A short shaft carries two gripper links, one above and one below the frame, and makes them turn as one.

- Bearing: a reamed plastic bore, 8.0 mm in diameter and 16 mm long, greased.
- Washers: 1 mm thick, 8.2 mm bore, one at each end of the bearing. About 0.4 mm of end play is wanted.
- Links: plastic, each with a square seat 5.0 mm across flats and 6.8 mm long. The seats' outer ends are 32 mm apart.
- Each link is held on by an M3 × 8 screw from outside.
- Torque from one link to the other: up to 0.5 N m.
- Knock: up to 95 N sideways on each link, in opposite directions, 6.3 mm outside the seat's inner end.
- Travel 47 degrees, slow; indoors.
- 400 a year.

The bearing, two washers and 0.4 mm of play add up to a journal 18.4 mm long. I turn it to 7.96 mm, so it runs with 0.04 mm of play. What remains of the 32 mm makes two square ends of 6.8 mm. They are milled to 5.04 mm and pressed into the links, which come to rest on the journal's shoulders. The screws therefore can't pinch the washers.

An M3 thread in a 5 mm square leaves 1 mm of wall, too little for plastic. In 6061-T6 it is enough: 0.5 N m gives about 21 MPa in torsion, and the knock bends the square with 95 × 6.3 = 600 N mm, or 33 MPa.

A 2.5 mm bore runs right through, threaded 10 mm deep from each end. Both squares are milled in line, because they set one link's angle to the other.

The model, in FreeCAD:

```python
"""Root sleeve."""

import FreeCAD as App
import Part
from FreeCAD import Vector

FINGER_DEPTH = 36.0
POCKET_DEPTH = 2.0
BOSS_H = 16.0
BEARING_D = 8.0
WASHER_T = 1.0
WASHER_PLAY = 0.2
SLEEVE_PLAY = 0.04
SLEEVE_CHAMFER = 0.3
SLEEVE_BORE = 2.5
SLEEVE_THREAD = 3.0
SLEEVE_THREAD_L = 10.0
SEAT_AF, SQUARE_GRIP, SQUARE_R = 5.0, 0.04, 1.0  # square ends clock the two links of a pair, which stop on the journal's shoulders
HUB_H = (FINGER_DEPTH - BOSS_H) / 2 - WASHER_T - WASHER_PLAY
SLEEVE_D, SLEEVE_L = BEARING_D - SLEEVE_PLAY, FINGER_DEPTH - 2 * POCKET_DEPTH
SQUARE_AF, SQUARE_L = SEAT_AF + SQUARE_GRIP, HUB_H - POCKET_DEPTH

square = Part.makeBox(SQUARE_AF, SQUARE_AF, SLEEVE_L, Vector(-SQUARE_AF / 2, -SQUARE_AF / 2, 0))
square = square.makeFillet(SQUARE_R, [e for e in square.Edges if e.BoundBox.ZLength > SLEEVE_L / 2])
square = square.makeChamfer(SLEEVE_CHAMFER, [e for e in square.Edges if e.BoundBox.ZLength < SLEEVE_L / 2])

journal = Part.makeCylinder(SLEEVE_D / 2, SLEEVE_L - 2 * SQUARE_L, Vector(0, 0, SQUARE_L))
journal = journal.makeChamfer(SLEEVE_CHAMFER, [e for e in journal.Edges if isinstance(e.Curve, Part.Circle)])

sleeve = square.fuse(journal).removeSplitter()
sleeve = sleeve.cut(Part.makeCylinder(SLEEVE_BORE / 2, SLEEVE_L + 2, Vector(0, 0, -1)))
for z in (0, SLEEVE_L - SLEEVE_THREAD_L):
    sleeve = sleeve.cut(Part.makeCylinder(SLEEVE_THREAD / 2, SLEEVE_THREAD_L, Vector(0, 0, z)))

result = sleeve
Part.show(result)
```
